- Carries a small servo motor on the back of a robot's elbow, and lets a fitter tighten its toothed belt.
- Datum: the motor's axis at nominal belt length; x points away from the driven pulley, 99.5 mm off.
- Motor: 60 mm flange, 50 mm spigot 3 mm high, M5 screws on a 70 mm circle at 45°. It stands behind the plate; its shaft and a 42 mm pulley reach through.
- Housing: flat face with M5 threads at (±32, ±36.5). Its opening spans ±31 mm across x and ends at x = 26.5. It must stay covered.
- Adjustment: 2 mm each way along x.
- A fixed cover ends at x = −46. A 4 mm foam strip on its edge should be squeezed to 3 mm.
- Belt: about 100 N of tooth force at peak, plus tension.
- 200 a year, in dusty air.

The forces are small, so the threads set the thickness. Motor screws of M5 need about a diameter of aluminium, and 6.35 mm stock plate gives it.

The plate is 86 × 84 mm. Its edge at x = −43 squeezes the foam to 3 mm at nominal tension. It laps the opening by 11 mm at the sides and about 16 mm at the end, so those edges stay shut over the whole travel. The 4 mm foam follows only the first millimetre outward; beyond that a thicker strip must go in.

Four slots, 5.5 mm wide, give the 2 mm each way. They all run along x, so the motor moves straight along the belt's line. The 50 mm bore goes right through: it centres the spigot and lets the 42 mm pulley pass.

A flat outline suits laser cutting. The bore, slots and threads are then milled, because a laser edge is too rough for a spigot fit. The plate is tumbled to break its edges, and painted with the bore and threads masked: a coat of 0.05 mm would take 0.1 mm off the bore, and the spigot would no longer enter.

The model, in build123d:

```python
"""Roll motor plate."""

import math
from typing import NamedTuple
from build123d import *

AT_BASE = Location()
DRAFT = 1.5  # on castings
LEAD = 0.5  # lead-in chamfer of bores, spigots and shaft ends
PITCH = {3: 0.5, 4: 0.7, 5: 0.8, 6: 1, 8: 1.25, 10: 1.5, 12: 1.75, 16: 2}
CLEAR = {3: 3.4, 4: 4.5, 5: 5.5, 6: 6.6, 8: 9, 10: 11, 12: 13.5, 16: 18}
PLATE = 6.35
ORIGIN = (0, 0)


class Holes(NamedTuple):
    axis: str
    at: list
    start: float
    end: float
    d: float
    kind: str = "drill"  # or "ream", "tap"
    through: bool = True
    sink: tuple = ()  # counterbore: diameter, depth
    pitch: float = 0

    @property
    def way(self):
        """The way out of the hole's mouth."""
        return 1 if self.start > self.end else -1

    @property
    def seat(self):
        """Where a screw's head bears."""
        return self.start - self.way * (self.sink[1] if self.sink else 0)


class Pocket(NamedTuple):
    axis: str
    outline: list
    start: float
    end: float
    lead: float = 0  # chamfer of the mouth
    fit: bool = False  # bored to H7


def tapped(axis, at, start, end, m, through=False, pitch=0):
    return Holes(axis, at, start, end, m, "tap", through, pitch=pitch or PITCH[m])


def seat(axis, spot, start, end, d, lead=LEAD):
    return Pocket(axis, disc(d, spot), start, end, lead, True)


def disc(d, spot=ORIGIN):
    return [(*spot, d / 2)]


def rounded(a0, a1, b0, b1, r):
    return [(a0 + r, b0 + r, r), (a1 - r, b0 + r, r), (a1 - r, b1 - r, r), (a0 + r, b1 - r, r)]


def grown(outline, by):
    return [(a, b, r + by) for a, b, r in outline]


def polar(r, angle, spot=ORIGIN):
    return spot[0] + r * math.cos(math.radians(angle)), spot[1] + r * math.sin(math.radians(angle))


def ring(pcd, count, spot=ORIGIN, start=0):
    return [polar(pcd / 2, start + 360 * k / count, spot) for k in range(count)]


def corners(a, b, spot=ORIGIN):
    return [(spot[0] + i * a, spot[1] + k * b) for i, k in ((-1, -1), (1, -1), (1, 1), (-1, 1))]


def point(axis, spot, w):
    a, b = spot
    return Vector({"X": (w, a, b), "Y": (a, w, b), "Z": (a, b, w)}[axis])


def along(axis, spot, w, way=1, spin=0):
    """The place of a piece whose own z runs along the axis."""
    return Location(Plane(point(axis, spot, w), point(axis, (1, 0), 0), point(axis, ORIGIN, way))) * Rot(0, 0, spin)


def band(axis, outline, w):
    """The face inside an outline."""
    if len(outline) == 1:
        return Face(Wire.make_circle(outline[0][2], Plane(along(axis, outline[0][:2], w))))
    pairs = list(zip(outline, outline[1:] + outline[:1]))
    normals = [math.degrees(math.atan2(q[1] - p[1], q[0] - p[0]) - math.acos((p[2] - q[2]) / math.dist(p[:2], q[:2]))) for p, q in pairs]
    edges = []
    for (p, q), before, after in zip(pairs, normals[-1:] + normals, normals):
        turn = (after - before) % 360
        edges.append(Edge.make_three_point_arc(*(point(axis, polar(p[2], before + turn * k / 2, p), w) for k in range(3))))
        edges.append(Edge.make_line(*(point(axis, polar(c[2], after, c), w) for c in (p, q))))
    return Face(Wire(edges))


def prism(axis, outline, start, end):
    return Solid.extrude(band(axis, outline, start), point(axis, ORIGIN, end - start))


def drafted(axis, outline, start, end, edge=0, draft=DRAFT):
    """A prism that narrows toward its end, with a rounded edge there."""
    face, way = band(axis, outline, start), point(axis, ORIGIN, end - start)
    solid = Solid.extrude_taper(face if face.normal_at().dot(way) > 0 else -face, way, draft)
    return solid.fillet(edge, max(solid.faces(), key=lambda f: f.center().dot(way)).edges()) if edge else solid


def spun(profile, place=AT_BASE):
    """A solid of revolution from points (diameter, z); a third number rounds that corner."""
    face = Face(Wire.make_polygon([(p[0] / 2, 0, p[1]) for p in profile]))
    for d, z, r in (p for p in profile if len(p) == 3):
        face = face.fillet_2d(r, [face.vertices().sort_by_distance((d / 2, 0, z))[0]])
    return Solid.revolve(face, 360, Axis.Z).moved(place)


def hole_profile(h):
    """Threads are plain at the major diameter; a blind one is drilled three pitches deeper."""
    depth, mouth = abs(h.end - h.start), [(h.sink[0], 0), (h.sink[0], -h.sink[1]), (h.d, -h.sink[1])] if h.sink else [(h.d, 0)]
    if h.through:
        return [(0, 0), *mouth, (h.d, -depth), (0, -depth)]
    core, floor = h.d - h.pitch, depth + 3 * h.pitch + (h.kind == "ream")
    return [(0, 0), *mouth, *([(h.d, -depth)] if h.pitch else []), *([(core, -depth)] if h.pitch else []), (core, -floor), (0, -floor - 0.3 * core)]


def room(feature):
    """The solids that a feature takes away."""
    f = feature
    if isinstance(f, Holes):
        return [spun(hole_profile(f), along(f.axis, spot, f.start, f.way)) for spot in f.at]
    if f.lead and len(f.outline) > 1:
        return [prism(f.axis, f.outline, f.start, f.end), drafted(f.axis, grown(f.outline, f.lead), f.start, f.start + math.copysign(f.lead, f.end - f.start), draft=45)]
    if f.lead:
        d, depth, place = 2 * f.outline[0][2], abs(f.end - f.start), along(f.axis, f.outline[0][:2], f.start, 1 if f.start > f.end else -1)
        return [spun([(0, 0), (d + 2 * f.lead, 0), (d, -f.lead), (d, -depth), (0, -depth)], place)]
    return [prism(f.axis, f.outline, f.start, f.end)]


def cut(*features):
    """Takes holes and pockets out of the piece that is being built."""
    for feature in features:
        add(room(feature), mode=Mode.SUBTRACT)


def plate(blank, *features):
    """A flat piece: its outline, and what is cut out of it."""
    with BuildPart() as piece:
        extrude(band(blank.axis, blank.outline, blank.start), abs(blank.end - blank.start), dir=point(blank.axis, ORIGIN, blank.end - blank.start).normalized())
        cut(*features)
    return piece.part


class Servo(NamedTuple):
    """AC servo motor. Its flange lies on z = 0, the shaft points to +z, the sockets to +x."""
    name: str
    flange: float
    flange_t: float
    pcd: float
    screw: int
    spigot: float
    spigot_h: float
    shaft: float
    shaft_l: float
    key: float
    body: float
    waist: float  # across the corners that are cut away for the screws
    stator_l: float
    brake_l: float
    encoder_d: float
    encoder_l: float
    grams: int
    centre: int = 0  # thread in the shaft's end, DIN 332 DS
    plug: int = 0  # thread of a round socket


BELT_MOTOR = Servo("AC servo motor 60, 200 W, 220 V, 0.64 N m, 24 V brake, absolute encoder", 60, 7, 70, 5, 50, 3, 14, 30, 5, 60, 60, 52, 28, 52, 20, 1200)


def motor_spots(m, spot=ORIGIN, spin=0):
    return ring(m.pcd, 4, spot, 45 + spin)


def motor_plate(a, b, slots):
    """Outline, spigot bore, threads and tensioning slots."""
    return (Pocket("Z", rounded(-a, a, -b, b, 8), 0, PLATE), seat("Z", ORIGIN, PLATE, 0, BELT_MOTOR.spigot), tapped("Z", motor_spots(BELT_MOTOR), PLATE, 0, BELT_MOTOR.screw, True),
            *[Pocket("Z", [(x - 2, y, CLEAR[5] / 2), (x + 2, y, CLEAR[5] / 2)], PLATE, 0) for x, y in corners(*slots)])


ROLL_MOTOR_PLATE = motor_plate(43, 42, (32, 36.5))

result = plate(*ROLL_MOTOR_PLATE)
```
